Main structure of one belt drive in a window cleaning robot. Coordinates in mm: x along the track, y up from the axles, z outward from the belt's middle. The glass is y = -20.

- Belt: 18 wide, outer radius 20 round axles at x = ±37.5.
- Bush 9 x 5 for the driven axle (+37.5); fixed 5 mm idler pin (-37.5).
- Pinion bush 8 x 4 at (30.6, 16.6).
- Worm axis: y = 30.9, z = 28.15. Motor 18.3 over its flats, x = -15.8 to 15, end bosses 8 and 6.2. Thrust bearing 6 x 3 from x = 39.5.
- An inner cover closes the belt room at z = -10.5, with 4.2 mm pilots at (±56.5, 21.5). A gear cover meets the frame at z = 28.15. Screws of 2.2 mm hold the inner cover at its pilots and at (0, ±8.5), where it reaches in to z = -7.5, and the gear cover at (47, 34), (13, 10) and (-22.1, 31).
- Foam seal under y = 2.9; chassis posts at x = ±55, y = 10, z = 27.2.
- Loads: 52 N onto the glass, 16 N worm thrust, 3 kPa vacuum round the belt.

Belt, gears and motor only run well if one piece sets their distances, so a single moulding carries them all. PC-ABS is stiff, shrinks little and is tough enough for thin screw bosses.

A plate 2 mm thick, from z = 17 to 19, divides the unit. On one side a well encloses the belt and keeps the vacuum in; its walls thin with the draft from 2 mm at the plate to 1.4 mm at the inner cover. Its radius of 21.5 mm leaves 1.5 mm round the belt, and it ends at y = -15, 5 mm above the glass. On the other side stands the gear room.

Motor and bearing lie in half-round seats open at z = 28.15, so they drop in and the gear cover closes over them. Shoulders on both sides of the bearing take the thrust either way.

Bush seats are 1% smaller than the bushes, for a press fit. The pilot seat near the driven axle is round and locates the cover. The far one is a slot, 0.4 mm longer than wide, because shrinkage over 113 mm scatters. Slotted lugs take the chassis screws.

The part in build123d (millimetres):

```python
"""Track frame."""

import math
from build123d import *

SIDE = 250
WALL = 2.2
RIB = 1.6
DRAFT = 0.6
COVE_R, ROOT_R = 0.9, 0.5  # inside corners of mouldings: between walls, and at the roots of ribs and bosses
BIG, SMALL = 2.9, 2.2  # thread-forming screws
PILOT, CLEAR, BOSS = {BIG: 2.3, SMALL: 1.7}, {BIG: 3.2, SMALL: 2.5}, {BIG: 6, SMALL: 4.8}
STIFF_PILOT = 1.9  # for the small screws in PC-ABS
SIDES = (1, -1)
SKIRT_Z = 18
FLOOR_Z = SKIRT_Z + WALL
GASKET_SET = 2.7
SEAT_Z = FLOOR_Z + GASKET_SET
AXLE_Z = 20
AXLE_X = 37.5
AXLE_D = 5
AXLE_L = 28
AXLE_FROM = -10.9
HUB_D = 9
SPUR_M = 0.6
PINION_TEETH = 10
GEAR_TEETH = 50
SPUR_CENTRES, PINION_ANGLE = SPUR_M * (PINION_TEETH + GEAR_TEETH) / 2, 112.5
PINION = (AXLE_X + SPUR_CENTRES * math.cos(math.radians(PINION_ANGLE)), SPUR_CENTRES * math.sin(math.radians(PINION_ANGLE)))
WORM_M = 0.5
WORM_D = 6.5
WORM_L = 11
WORM_WHEEL_TEETH = 44
LEAD_ANGLE = math.degrees(math.atan(WORM_M / WORM_D))
WORM_WHEEL_D = WORM_M * WORM_WHEEL_TEETH / math.cos(math.radians(LEAD_ANGLE))
PINION_TURN = (PINION_ANGLE + 180 + 180 / PINION_TEETH) % (360 / PINION_TEETH)  # a gap faces the gear's tooth
WORM_X = PINION[0] - math.radians((PINION_TURN - 90 + 180 / WORM_WHEEL_TEETH) % (360 / WORM_WHEEL_TEETH) - 180 / WORM_WHEEL_TEETH) * WORM_WHEEL_D / 2
WORM_Y = PINION[1] + (WORM_WHEEL_D + WORM_D) / 2
WORM_NOSE_L = 3
BEARING_D = 6
BEARING_W = 3
BEARING_X = WORM_X + WORM_L / 2 + WORM_NOSE_L
WELL_R, WELL_LOW, COVER_Z, FRAME_Z, PLATE = 21.5, -15, -10.5, 17, 2
FRAME_BACK = FRAME_Z + PLATE
LEDGE_X, LEDGE_W, LEDGE_Y = 66, 4.4, SEAT_Z - AXLE_Z
LOOP_SCREWS, EAR_SCREWS, SCREW_SUNK = [(0, 8.5), (0, -8.5)], [(s * 56.5, 21.5) for s in SIDES], 3
EAR_D, EAR_PILOT_D, EAR_PILOT_H = 7.2, 4.2, 1.5  # the cover's pilot beside the drive wheel keeps the axle's bushes in line
FAR_SLOT = 0.4  # the far pilot's seat, and the idler pin's in the cover, are this much longer than wide: they take up the scatter of shrinkage
LUG_Y, LUG_OUT, LUG_X, LUG_W = 10, 8.2, (50, 55), 9  # LUG_X: on the cover, on the frame
MOTOR_FLAT = 18.3
MOTOR_L = 30.8
MOTOR_X = 15
MOTOR_NOSE = 8
MOTOR_TAIL = 6.2
WORM_Z = FRAME_BACK + MOTOR_FLAT / 2
CASE_X = 45
CASE_TOP = 40
CASE_SCREWS = [(CASE_X + 2, 34), (MOTOR_X - 2, 10), (MOTOR_X - MOTOR_L - 6.3, 31)]
SHAFT_D = 4
SHAFT_FLAT_Z = 23
BUSH_AXLE = (5, 9, 5)
BUSH_SHAFT = (4, 8, 4)
BUSH_SEAT = 0.99  # of the outside; each bush is also shut in between its seat's floor and a hub


def oblong(x0, x1, y0, y1, r=0.0):
    with BuildSketch() as s:
        with Locations(((x0 + x1) / 2, (y0 + y1) / 2)):
            RectangleRounded(abs(x1 - x0), abs(y1 - y0), r) if r else Rectangle(abs(x1 - x0), abs(y1 - y0))
    return s.sketch


def tiles(length, width, r=0.0, places=((0, 0),)):
    with BuildSketch() as s:
        with Locations(*places):
            RectangleRounded(length, width, r) if r else Rectangle(length, width)
    return s.sketch


def discs(d, places=((0, 0),)):
    with BuildSketch() as s:
        with Locations(*places):
            Circle(d / 2)
    return s.sketch


def slots(length, width, places=((0, 0),), turn=0):
    with BuildSketch() as s:
        with Locations(*places):
            SlotOverall(length, width, rotation=turn)
    return s.sketch


def outline(points, r=0.0):
    turning = sum(a[0] * b[1] - b[0] * a[1] for a, b in zip(points, [*points[1:], points[0]]))
    with BuildSketch() as s:
        Polygon(*(points if turning > 0 else points[::-1]), align=None)
        if r:
            fillet(s.vertices(), r)
    return s.sketch


def prisms(sketch, z0, z1, lean=DRAFT):
    """The sketch's faces, drawn from z0 up or down to z1; they narrow on the way by the draft."""
    way = Vector(0, 0, abs(z1 - z0))
    faces = [f if f.normal_at().Z > 0 else -f for f in sketch.faces()]
    solids = [Solid.extrude_taper(f, way, lean) if lean else Solid.extrude(f, way) for f in faces]
    return [Pos(0, 0, z0) * (s if z1 > z0 else s.mirror(Plane.XY)) for s in solids]


def rise(sketch, z0, z1, lean=DRAFT, on=Plane.XY):
    """A drafted extrusion, added to the piece in hand."""
    add([on * s for s in prisms(sketch, z0, z1, lean)])


def sink(sketch, z0, z1, lean=DRAFT, on=Plane.XY, r=0.0):
    """A drafted pocket or hole whose mouth is at z0; r rounds its floor into its walls."""
    add([on * (s.fillet(r, level(s.edges(), z1)) if r else s) for s in prisms(sketch, z0, z1, lean)], mode=Mode.SUBTRACT)


def level(edges, z):
    return edges.filter_by_position(Axis.Z, z - 0.01, z + 0.01)


def blend(piece, z, r=ROOT_R):
    """Rounds the roots of the last feature, which stands on the face at that height."""
    fillet(level(piece.edges(Select.LAST), z), r)


def blend_within(patch, wall, z0, z1):
    """Rounds the root of a wall that runs on to the edge of its plate, as far as the patch reaches."""
    way = math.copysign(1, z1 - z0)
    with BuildPart(mode=Mode.PRIVATE) as foot:
        rise(tiles(SIDE, SIDE), z0, z0 - way, 0)
        rise(wall, z0, z1)
        blend(foot, z0)
    add(foot.part & prisms(patch, z0, z0 + way, 0)[0])


def slant(height, angle=DRAFT):
    return height * math.tan(math.radians(angle))


def lathe(points, places=((0, 0),), mode=Mode.ADD):
    """A profile of (radius, z), revolved about axes along z."""
    solid = Solid.revolve(Plane.XZ * outline(points).face(), 360, Axis.Z)
    add([Pos(*p) * solid for p in places], mode=mode)


def pilot_holes(places, screw, mouth, floor, d=None):
    """Cored holes for thread-forming screws, with a lead-in."""
    r, way = (d or PILOT[screw]) / 2, math.copysign(1, floor - mouth)
    lathe([(0, mouth), (r + 0.3, mouth), (r, mouth + way * 0.3), (r - abs(floor - mouth) / 100, floor), (0, floor)], places, Mode.SUBTRACT)


def screw_bosses(places, screw, root, tip, floor=None, d=None, blend_into=None):
    rise(discs(BOSS[screw] + abs(tip - root) / 50, places), root, tip)
    if blend_into:
        blend(blend_into, root)
    pilot_holes(places, screw, tip, root if floor is None else floor, d)


AXLES = [(s * AXLE_X, 0) for s in SIDES]
HUB_TO = FRAME_Z + 0.6 - BUSH_AXLE[2] - 0.2


def well_outline(grow=0.0):
    r = WELL_R + grow
    return slots(2 * (AXLE_X + r), 2 * r) & oblong(-SIDE, SIDE, WELL_LOW, SIDE)


def end_ledges():
    inner = AXLE_X + WELL_R + 0.5
    return tiles(LEDGE_X - inner, WALL, 0, [(s * (LEDGE_X + inner) / 2, LEDGE_Y + WALL / 2) for s in SIDES])


def ears(neck):
    """The two screw bosses outside the well, each on a neck that points to its axle."""
    x, y = EAR_SCREWS[0]
    lean = math.degrees(math.atan2(y, x - AXLE_X))
    necks = [Pos(s * x, y) * Rot(0, 0, 90 - s * (90 - lean)) * oblong(-6, 0, -neck / 2, neck / 2) for s in SIDES]
    return discs(EAR_D, EAR_SCREWS) + necks


def frame_outline():
    """The well with its ledges and ears, rounded where they leave it."""
    with BuildSketch() as s:
        add(well_outline(PLATE) + end_ledges() + ears(RIB))
        fillet([v for v in s.vertices() if v.Y > 0 and AXLE_X + 1 < abs(v.X) and math.hypot(abs(v.X) - AXLE_X, v.Y) < WELL_R + PLATE + 0.01], ROOT_R)
    return s.sketch


def mounting_lugs(x, root, way):
    """Slotted lugs, for screws that go down into the chassis."""
    tip = root + way * (LUG_OUT + 4)
    rise(tiles(LUG_W, PLATE + 0.2, 0, [(s * x, LUG_Y + PLATE / 2) for s in SIDES]), root, tip)
    rise(tiles(RIB, 8, 0, [(s * (x - LUG_W / 2 + RIB / 2), LUG_Y + 4) for s in SIDES]), root, root + way * 4)
    sink(slots(12 + CLEAR[BIG], CLEAR[BIG], [(s * x, -(root + way * (LUG_OUT + 6))) for s in SIDES], 90), LUG_Y - 1, LUG_Y + PLATE + 1, 0, Plane((0, 0, 0), x_dir=(1, 0, 0), z_dir=(0, 1, 0)))


def case_outline(inset=0.0):
    return oblong(MOTOR_X + 0.1 + inset, CASE_X - inset, LEDGE_Y + inset, CASE_TOP - inset, 3 - inset)


def rear_wall():
    back = MOTOR_X - MOTOR_L - 0.1
    return oblong(back - PLATE, back, WORM_Y - 6, WORM_Y + 6)


def motor_seats():
    """Half-round seats for the bosses at both ends of the motor."""
    ends = ((MOTOR_NOSE, MOTOR_X + 3), (MOTOR_TAIL, MOTOR_X - MOTOR_L - 2.4))
    return [Plane.YZ * prisms(discs(d + 0.1, [(WORM_Y, WORM_Z)]), MOTOR_X - MOTOR_L / 2, end, 0)[0] for d, end in ends]


def bearing_pillow(outside, way):
    """Half of the seat of the worm's bearing, with a shoulder on each side of the outer ring; it is cored out from the outside."""
    r = BEARING_D / 2
    rise(oblong(BEARING_X - 1.3, CASE_X - 0.8, WORM_Y - r - 1.5, WORM_Y + r + 1.5), outside + way, WORM_Z)
    sink(oblong(BEARING_X + 0.2, CASE_X - 1.8, WORM_Y - r, WORM_Y + r), outside, WORM_Z - way * (r + 1.5))
    sink(discs(BEARING_D, [(WORM_Y, WORM_Z)]), BEARING_X - 0.03, BEARING_X + BEARING_W + 0.03, 0, Plane.YZ)
    sink(discs(BEARING_D - 1.2, [(WORM_Y, WORM_Z)]), BEARING_X - 2, BEARING_X + BEARING_W + 0.7, 0, Plane.YZ)


def seat(place, d, mouth, floor, lean=0.0):
    """A bore with a lead-in, for a bush, a pin or a pilot."""
    way, taper = math.copysign(0.3, floor - mouth), (abs(floor - mouth) - 0.3) * math.tan(math.radians(lean))
    lathe([(0, mouth), (d / 2 + 0.3, mouth), (d / 2, mouth + way), (d / 2 - taper, floor), (0, floor)], [place], Mode.SUBTRACT)


def slotted_seat(place, d, mouth, floor, lean=0.0):
    """A seat with a lead-in that locates in height, and leaves room along the track."""
    neck = mouth + math.copysign(0.3, floor - mouth)
    sink(slots(d + FAR_SLOT + 0.6, d + 0.6, [place]), mouth, neck, 45)
    sink(slots(d + FAR_SLOT, d, [place]), neck, floor, lean)


def belt_loop(r):
    return slots(2 * (AXLE_X + r), 2 * r)


boss_end = HUB_TO + 0.2
with BuildPart() as frame:
    plate = frame_outline() + ears(5) + oblong(CASE_SCREWS[2][0] - 3.5, CASE_SCREWS[0][0] + 3.5, 0, CASE_TOP, 3)
    rise(plate, FRAME_Z, FRAME_BACK, 0)
    # belt side
    rise(frame_outline(), FRAME_Z, COVER_Z)
    blend_within(oblong(CASE_SCREWS[2][0] - 2.5, CASE_X + 3.5, 0, CASE_TOP), well_outline(PLATE), FRAME_Z, COVER_Z)
    sink(belt_loop(WELL_R + slant(FRAME_Z - COVER_Z)), COVER_Z, FRAME_Z, r=ROOT_R)
    rise(discs(BOSS[SMALL] + 1.6, LOOP_SCREWS), FRAME_Z, COVER_Z + SCREW_SUNK)
    blend(frame, FRAME_Z, COVE_R)
    seat(EAR_SCREWS[0], EAR_PILOT_D + 0.16, COVER_Z, COVER_Z + EAR_PILOT_H + 0.2)
    slotted_seat(EAR_SCREWS[1], EAR_PILOT_D + 0.16, COVER_Z, COVER_Z + EAR_PILOT_H + 0.2)
    pilot_holes(EAR_SCREWS, SMALL, COVER_Z + EAR_PILOT_H + 0.2, COVER_Z + 10.5, STIFF_PILOT)
    pilot_holes(LOOP_SCREWS, SMALL, COVER_Z + SCREW_SUNK, COVER_Z + SCREW_SUNK + 8.5, STIFF_PILOT)
    sink(discs(3, EAR_SCREWS + LOOP_SCREWS), FRAME_BACK, COVER_Z + SCREW_SUNK + 10)
    rise(discs(BUSH_AXLE[1] + 3.6, AXLES[:1]) + discs(HUB_D, AXLES[1:]), FRAME_Z, boss_end)
    blend(frame, FRAME_Z)
    seat(AXLES[0], BUSH_AXLE[1] * BUSH_SEAT, boss_end, boss_end + BUSH_AXLE[2])
    seat(AXLES[1], AXLE_D + 0.09, boss_end, AXLE_FROM + AXLE_L + 0.2, DRAFT)
    # gear side
    ledge = oblong(-LEDGE_X, LEDGE_X, LEDGE_Y, LEDGE_Y + 1.7)
    rise(ledge, FRAME_BACK, FRAME_BACK + LEDGE_W)
    blend_within(well_outline(1), ledge, FRAME_BACK, FRAME_BACK + LEDGE_W)
    rise(case_outline(), FRAME_BACK, WORM_Z)
    blend_within(oblong(CASE_X - 1, CASE_X + 1, LEDGE_Y + 4, CASE_TOP - 4), case_outline(), FRAME_BACK, WORM_Z)
    sink(case_outline(1.7), WORM_Z, FRAME_BACK, r=COVE_R)
    rise(rear_wall(), FRAME_BACK, WORM_Z)
    screw_bosses(CASE_SCREWS, SMALL, FRAME_BACK, WORM_Z, d=STIFF_PILOT)
    add(motor_seats(), mode=Mode.SUBTRACT)
    bearing_pillow(FRAME_Z, 1)
    rise(discs(BUSH_SHAFT[1] + 3.6, [PINION]), FRAME_BACK, SHAFT_FLAT_Z - 0.3)
    blend(frame, FRAME_BACK)
    seat(PINION, BUSH_SHAFT[1] * BUSH_SEAT, FRAME_Z, FRAME_Z + BUSH_SHAFT[2])
    sink(discs(SHAFT_D + 0.6, [PINION]), SHAFT_FLAT_Z, FRAME_Z, 0)
    mounting_lugs(LUG_X[1], FRAME_BACK, 1)

result = frame.part
```
